Design the left end member of a welded machine base, 150 a year. Take the datum at its front end, outer face and the deck's seat on top. Front and rear members, 70 mm high, are welded to its inner side, 40 mm from the outer face, flush with its ends at 0 and 753. An upright 36 mm wide stands on it from 495 to the rear end, centred 16 mm from the outer face, its foot 1 mm below the deck's seat. The upright has M8 threads at 535 and 723 and 6 mm dowels at 605 and 682.5, and must stand square after welding. It brings down about 500 N, and the arms it carries push sideways with up to 90 N, 350 mm above the foot. M10 levelling feet, in DIN 929 weld nuts under the tube, sit at 75 and 630, 20 mm from the outer face; M4 screws for a side panel enter at 65 and 445, 35 mm down.

Welding pulls a frame out of true, so the upright's seat cannot be the tube as bought. The rail is sawn from 70 x 40 x 4 steel tube and welded in. Then the seat is milled 1 mm deep, which leaves 3 mm of wall, and its holes are drilled and reamed in one jig.

Two 6.03 mm holes take the dowels and place the upright; two 9 mm holes let the M8 screws pull it down. The screws sit inside the tube, so a 16 mm hole in the bottom wall under each lets the 13 mm head and the key in. At worst the 90 N push gives 90 x 350 = 31,500 N mm. The tube's round corner leaves 13 mm from the screw line to the seat's outer edge, so that is about 2,400 N, or 1,200 N a screw.

The bottom wall also has two 13 mm holes, so that the feet's M10 threads can rise into the tube. Holes of 11 mm would clear the threads, but are 1.5 mm too small for the weld nuts, whose centring collar is 12.5 mm across and would hold them off the wall. At 13 mm the collar drops in with 0.5 mm to spare, and the nut sits flat. These two holes are drilled before the nuts are welded on.

The model, in CadQuery:

```python
"""Left rail. Its outer face lies at x = -20, its front end at y = -365 and the deck's seat at z = 35."""

import cadquery as cq

CLEAR = {2: 2.4, 2.5: 2.9, 3: 3.4, 4: 4.5, 5: 5.5, 8: 9}
LEAD_IN = 0.4
DECK_Z = 100
DECK_T = 3
DECK_X = 956
TUBE_W, TUBE_H, TUBE_WALL = 40, 70, 4  # welded base of rectangular tube
BASE_TOP = DECK_Z - DECK_T
BASE_Z = BASE_TOP - TUBE_H
BASE_FRONT, BASE_BACK = -365, 388
FOOT_Y = (-290, 265)
SKIRT_SCREWS = [(-300, 62), (80, 62)]
POST_IN = 922
POST_W = 36
POST_FRONT = 130
POST_X = POST_IN + POST_W / 2
POST_WEBS = (170, 240, 317.5, 358)
POST_Z = BASE_TOP - 1  # the uprights' seats are milled into the welded base
DOWEL_SLIP = 6.03


def bar(span, w, h, radius):
    """A bar along y with rounded long edges."""
    return (
        cq.Workplane("XZ", origin=(0, span[0], 0))
        .rect(w, h)
        .extrude(span[0] - span[1])
        .edges("|Y")
        .fillet(radius)
    )


def box_tube(span, w, h, wall):
    return bar(span, w, h, 1.5 * wall).cut(bar(span, w - 2 * wall, h - 2 * wall, 0.5 * wall))


RAIL_Z = BASE_Z + TUBE_H / 2
POST_SEATED = [(DECK_X - POST_X - TUBE_W / 2, y) for y in POST_WEBS]  # on the end rail: bolt, two dowels, bolt

bolts, seat = POST_SEATED[::3], POST_Z - RAIL_Z
milled = cq.Workplane("XY", origin=(0, POST_FRONT - 1, seat)).box(
    2 * TUBE_W, BASE_BACK - POST_FRONT + 1, TUBE_H - seat, centered=(True, False, False)
)

rail = box_tube((BASE_FRONT, BASE_BACK), TUBE_W, TUBE_H, TUBE_WALL).cut(milled)
rail = (
    rail.copyWorkplane(cq.Workplane("XY", origin=(0, 0, seat)))
    .pushPoints(bolts)
    .hole(CLEAR[8], TUBE_WALL)
    .pushPoints(POST_SEATED[1:3])
    .cskHole(DOWEL_SLIP, DOWEL_SLIP + 2 * LEAD_IN, 90, TUBE_WALL)
)
rail = (
    rail.copyWorkplane(cq.Workplane("XY", origin=(0, 0, -TUBE_H / 2)))
    .pushPoints(bolts)
    .circle(16 / 2)
    .cutBlind(TUBE_WALL)  # for the key
    .copyWorkplane(cq.Workplane("XY", origin=(0, 0, -TUBE_H / 2)))
    .pushPoints([(0, y) for y in FOOT_Y])
    .circle(13 / 2)
    .cutBlind(TUBE_WALL)  # for the weld nuts' collars
)
rail = (
    rail.copyWorkplane(cq.Workplane("YZ", origin=(-TUBE_W / 2, 0, 0)))
    .pushPoints([(y, z - RAIL_Z) for y, z in SKIRT_SCREWS])
    .circle(4 / 2)
    .cutBlind(TUBE_WALL)
)

result = rail
```
